The body of a relief valve bolts to the side of an oil pump and leads oil from delivery back to suction when a poppet lifts. Measured along the valve from the middle of the pump's 54 x 40 mm pad, a 12 mm delivery hole lies at -14 mm, a 15 mm return hole at +7 mm, and four M6 threads at ±20.5 mm along and ±13.5 mm across. The poppet is 34 mm long from its seat, 15.9 mm thick at its guide, with a 90° cone that seals at 10.5 mm; a bonnet with an M20 x 1.5 stem 19 mm long closes the end on a 20 x 24 x 1.5 mm ring and must stop the poppet after 2.5 mm, with delivery oil at up to 20 bar and 5,000 bodies made a year.

The seat has to lie between the two oil holes, whose edges are 7.5 mm apart, so I put it at -4 mm. The bonnet's ring then seats 54 mm from it: 34 of poppet, 2.5 of lift and 19 of stem, less the ring's 1.5.

Everything on the axis is bored from the open end: the 10 mm feed, the seat's narrow chamfer, the 16 mm guide and the M20 thread. Seat and guide therefore share one axis. A funnel at the guide's mouth leads the poppet in.

The casting is iron, sand moulded and parted through the valve's axis, with 1.5° of draft. The sole lies 16 mm from the axis, and four lugs carry the screws. Two of the screw holes pass only 2.2 mm from the guide. I accept that because the guide is on the return side, at suction pressure.

CAD program (build123d, mm):

```python
"""Valve body: z = 0 is level with the middle of the pump's pad, and z runs along the valve's axis to its open end; the sole is at x = -16.
FEED_Y and RETURN_Y count the other way, against z."""

import math
from build123d import *

DOWN = (Align.CENTER, Align.CENTER, Align.MAX)
DRAFT, DRILL_POINT, EDGE, BREAK = 1.5, 140, 0.5, 0.25  # an edge on a face that seals is only broken
M6_CLEAR = 6.6
PAD_R = 3
PAD_L = 54
PAD_W = 40
FEED_D = 12
FEED_Y = 14
RETURN_D = 15
RETURN_Y = -7
SOLE = 16
DECK = 6
LUG_TOP = 13
LUG_D = 13.4
SCREW_L = 41
SCREW_W = 27
RIDGE_D, RIDGE_END, NECK_END, NOSE_D, NOSE_END, NOSE_EDGE = 26, -24, 31, 31, 51, 1
RIDGE_BLEND, LUG_BLEND = 1.2, 1
SEAT_D, SEAT_Z, SPOT_D, SPOT_H, NOSE_THREAD = 10, -4, 25, 1, 22
GUIDE_D, GUIDE_END, GUIDE_LEAD, GUIDE_FLARE = 16, 26.5, 2, 1.15  # a 30 degree funnel leads the poppet in
FEED_DEPTH, RETURN_DEPTH = 19, 15  # from the sole
STUD_IN = 20
FINE_PITCH = 1.5
PAD_SCREWS = [(u * SCREW_L / 2, v * SCREW_W / 2) for u, v in ((1, 1), (-1, 1), (-1, -1), (1, -1))]
OIL_HOLES = [((FEED_Y, 0), FEED_D), ((RETURN_Y, 0), RETURN_D)]
VALVE_PARTING = Plane((0, 0, 0), x_dir=(0, 0, -1), z_dir=(1, 0, 0))


def lean(height):
    """What a cast wall draws in over this height."""
    return height * math.tan(math.radians(DRAFT))


def turned(points, rounds=()):
    """A half section of (radius, z) revolved about z; rounds are (corner's number, radius)."""
    with BuildPart() as solid:
        with BuildSketch(Plane.XZ) as section:
            Polygon(*points, align=None)
            for corner, radius in rounds:
                fillet(section.vertices().sort_by_distance(points[corner])[0], radius)
        revolve(axis=Axis.Z)
    return solid.part


def drill(d, depth, thread=0, thread_depth=0):
    """A blind hole with the drill's point, and its thread."""
    point = d / 2 / math.tan(math.radians(DRILL_POINT / 2))
    add(turned([(0, 0), (0, -depth - point), (d / 2, -depth), (d / 2, 0)]), mode=Mode.SUBTRACT)
    if thread:
        bore(thread, thread_depth)


def lead_in(d, flare, depth):
    Cone(d / 2, d / 2 + flare, depth, align=DOWN, mode=Mode.SUBTRACT)


def bore(d, depth, edge=0):
    Cylinder(d / 2, depth, align=DOWN, mode=Mode.SUBTRACT)
    if edge:
        lead_in(d, edge, edge)


def from_below(places, z=0):
    return Locations(*[Pos(x, y, z) * Rot(180, 0, 0) for x, y in places])


def valve_form(stock=0):
    """Block, ridge, nose and four screw lugs; the mould parts through the axis."""
    ridge, nose = RIDGE_D / 2, NOSE_D / 2
    with BuildPart() as form:
        with BuildSketch(VALVE_PARTING) as plan:
            RectangleRounded(PAD_L + 2 * lean(SOLE), PAD_W + 2 * lean(SOLE), PAD_R)
        extrude(amount=DECK, taper=DRAFT)
        extrude(plan.sketch, -SOLE - stock, taper=DRAFT)
        fillet(form.faces().sort_by(Axis.X)[-1].edges(), 1.5)
        add(turned([(0, RIDGE_END), (ridge, RIDGE_END), (ridge, NECK_END - 1), (nose, NECK_END), (nose, NOSE_END), (0, NOSE_END)], [(1, 8), (2, 1.5), (3, 1.5)]))
        fillet(form.edges(Select.NEW), RIDGE_BLEND)
        with BuildSketch(VALVE_PARTING), Locations(*PAD_SCREWS):
            Circle(LUG_D / 2)
        extrude(amount=LUG_TOP + stock, taper=DRAFT)
        fillet(form.edges(Select.NEW), LUG_BLEND)
    return form.part


with BuildPart() as body:
    add(valve_form())
    chamfer(body.edges().sort_by(Axis.Z)[-1], NOSE_EDGE)
    with Locations((0, 0, NOSE_END)):
        bore(SPOT_D, SPOT_H)
        bore(STUD_IN - FINE_PITCH, NOSE_END - GUIDE_END)
        bore(GUIDE_D, NOSE_END - SEAT_Z)
        drill(SEAT_D, NOSE_END + FEED_Y)
    with Locations((0, 0, NOSE_END - SPOT_H)):
        bore(STUD_IN, NOSE_THREAD - SPOT_H, BREAK)
    with Locations((0, 0, GUIDE_END)):
        lead_in(GUIDE_D, GUIDE_FLARE, GUIDE_LEAD)
    with Locations((0, 0, SEAT_Z)):
        lead_in(SEAT_D, EDGE, EDGE)
    for (at, d), depth in zip(OIL_HOLES, (FEED_DEPTH, RETURN_DEPTH)):
        with Locations(VALVE_PARTING), from_below([at], -SOLE):
            drill(d, depth)
    with Locations(VALVE_PARTING), Locations(*PAD_SCREWS):
        Hole(M6_CLEAR / 2)

result = body.part
```
